Lower half of the gearbox that turns a side brush on a cleaning robot. Datum: output axis, on the chassis face that the box sits on; x toward the motor, z up.
- Output shaft: nylon, 7 mm, 160 rpm, up to 0.1 Nm, leaving downward through a 30 mm chassis hole. Idler pin, 2 mm steel, at x 19.5. Motor axis at x 39; the heads of the motor's two screws hang under the cover, down to z 8.4 and out to 10.5 mm from that axis.
- Gears up to 16.8 mm in radius fill z 3 to 9.1. The motor's pinion, pressed on from below, must not slip off.
- A cover closes the box at z 10 and holds the shaft's upper end at about z 11.
- Chassis bosses for 2.9 mm screws at (9.75, ±22.8) and (56, 0), tops at z 8.4.
- The bristles push sideways with up to 1.5 N, at 17 mm below the datum.
- Grit and hair come from below. A felt washer on the shaft, 15 mm wide and 1 mm thick, lies against the box's underside and keeps them from the bearing.
- Two per robot, 100,000 a year.

The sideways push acts far below the shaft's supports, so the lower bearing gets more than the push itself: 1.5 x 28 / 9.5 = 4.4 N. The teeth add to it: 0.1 Nm at 16.5 mm pitch radius and 20° is 6.45 N at z 4.7, of which 6.45 x 6.3 / 9.5 = 4.3 N falls on this bearing. At worst both pull the same way, 8.7 N together. On a bore 7.2 mm wide and 3.1 mm long that is 0.4 MPa at 0.06 m/s. Acetal against nylon runs at this without a bush, so the whole case is moulded in acetal and the bearing costs nothing extra.

The outline follows the gears at 19.2 mm radius. With 1.6 mm walls and their draft, about 0.7 mm stays free round the teeth. Toward the motor it narrows to 13.5 mm, since only the pinion and the heads of the motor's screws are there.

The floor is 2 mm thick. On it stand a ring that lengthens the bearing, a post with a tight bore for the idler's pin, and a slim post under the pinion that keeps it on its shaft.

A flange at the rim, 1.6 mm thick, has three ears that rest on the chassis bosses. The same screws can pass through cover and case.

The model, in CadQuery:

```python
"""Brush case.

The origin lies on the output axis at the ground under the robot; the chassis face that the box sits on, the brief's datum, is at z = 17.5 (GEARBOX_Z).
"""

import cadquery as cq

WALL = 2.0
LEAD_IN = 0.3
DRAFT = 0.5  # shallow walls take twice the draft
CLEAR = 3.2
PIN_FIT = 1.97
TOP = 78.0
PINION = 12
FINE = 0.5
BRUSH_STAGES = [(FINE, 66), (FINE, 66)]  # 30.25 to 1
DISH_Z = 15.5
GEARBOX_Z = DISH_Z + WALL
GEARBOX_TOP = 27.5
GEARBOX_R, GEARBOX_EARS, EAR_Z = 19.2, [(9.75, 22.8), (9.75, -22.8), (56, 0)], GEARBOX_TOP - 1.6
SHAFT_D = 7.0


def centres(stage):
    return stage[0] * (PINION + stage[1]) / 2


BRUSH_SHAFTS = [(sum(map(centres, BRUSH_STAGES)), 0), (centres(BRUSH_STAGES[1]), 0), (0, 0)]


def bore(x, d, mouth, end):
    """A hole down from the face at mouth, with a lead-in chamfer."""
    return (
        cq.Workplane("XZ", origin=(x, 0, 0))
        .polyline([(0, mouth), (d / 2 + LEAD_IN, mouth), (d / 2, mouth - LEAD_IN), (d / 2, end), (0, end)])
        .close()
        .revolve(360, (0, 0), (0, 1))
    )


BRUSH_LEVELS = [(20.7, 23.7), (24.1, 26.6)]
BRUSH_PIN_Z = GEARBOX_Z + 0.95


def gearbox_body(z0, z1, by=0.0, taper=0.0):
    """The gearbox outline, true size at z0 and extruded down to z1."""
    motor, middle, out = BRUSH_SHAFTS
    r = GEARBOX_R + by
    gears = (
        cq.Workplane("XY", origin=((out[0] + middle[0]) / 2, 0, z0))
        .slot2D(middle[0] - out[0] + 2 * r, 2 * r)
        .extrude(z1 - z0, taper=taper)
    )
    motor_end = cq.Workplane("XY", origin=(motor[0], 0, z0)).circle(13.5 + by).extrude(z1 - z0, taper=taper)
    return gears.union(motor_end)


def gearbox_flange():
    side, end, motor = GEARBOX_EARS[0], GEARBOX_EARS[2], BRUSH_SHAFTS[0]
    thickness = GEARBOX_TOP - EAR_Z
    side_ears = (
        cq.Workplane("XY", origin=(side[0], 0, EAR_Z))
        .slot2D(2 * side[1] + 2 * 3.4, 2 * 3.4, 90)
        .extrude(thickness)
    )
    end_ear = (
        cq.Workplane("XY", origin=((motor[0] + end[0]) / 2, 0, EAR_Z))
        .slot2D(end[0] - motor[0] + 2 * 3.4, 2 * 3.4)
        .extrude(thickness)
    )
    return gearbox_body(GEARBOX_TOP, EAR_Z).union(side_ears).union(end_ear)


floor = GEARBOX_Z + WALL
motor, middle, out = BRUSH_SHAFTS

case = (
    gearbox_flange()
    .union(gearbox_body(EAR_Z, GEARBOX_Z, taper=2 * DRAFT))
    .cut(gearbox_body(GEARBOX_TOP, floor, by=-1.6, taper=2 * DRAFT))
)

output_boss = cq.Workplane("XY", origin=(*out, floor)).circle(11 / 2).extrude(BRUSH_LEVELS[0][0] - 0.1 - floor)
pin_boss = cq.Workplane("XY", origin=(*middle, floor)).circle(5 / 2).extrude(BRUSH_LEVELS[0][0] - 0.35 - floor)
# keeps the pinion on its shaft
motor_boss = (
    cq.Workplane("XY", origin=(*motor, floor))
    .circle(3.4 / 2)
    .extrude(BRUSH_LEVELS[1][0] - 0.9 - floor, taper=2 * DRAFT)
)
case = case.union(output_boss).union(pin_boss).union(motor_boss)

case = (
    case.cut(bore(out[0], SHAFT_D + 0.2, BRUSH_LEVELS[0][0] - 0.1, 0))
    .cut(bore(middle[0], PIN_FIT, BRUSH_LEVELS[0][0] - 0.35, BRUSH_PIN_Z))
    .cut(cq.Workplane("XY").pushPoints(GEARBOX_EARS).circle(CLEAR / 2).extrude(TOP))
)

result = case
```
